- One of the fixed teeth of a cycloidal reducer. Two hardened steel discs push against it, one on each half of its length.
- It lies loose in a half-round groove, 10 mm in diameter, and may turn there.
- Bearing rings shut it in at both ends; their faces are 40 mm apart.
- Load from one disc: about 4 kN at rated torque, about 15 kN in a rare emergency stop (estimates).
- Housings and discs vary by a few thousandths of a millimetre. The play in the mesh must be set at assembly, without reworking either.
- Runs in grease.
- 36,000 a year.

This is a bearing roller in all but name, so it is made like one. It is cold headed from 100Cr6, hardened through, and ground centreless. At 36,000 a year heading wastes little steel and is quick.

Diameter is the one size that sets the mesh. The nominal pin is 9.998 mm, and pins are sorted in grades of 0.002 mm. The fitter takes the thickest grade that runs freely, so housing and discs need no rework.

The length is 39.8 mm, which leaves 0.2 mm between the bearing rings. Both ends are ground and have 0.5 mm chamfers, which help the pin into its groove.

The model, in build123d:

```python
"""Ring pin."""

from build123d import *

EDGE = 0.5
PIN_D = 10
STAGE_W = 40  # room for pins and discs between the main bearings
PIN_PLAY, PIN_END_PLAY = 0.002, 0.2

with BuildPart() as pin:
    Cylinder((PIN_D - PIN_PLAY) / 2, STAGE_W - PIN_END_PLAY)
    chamfer(pin.edges().filter_by(GeomType.CIRCLE), EDGE)

result = pin.part
```
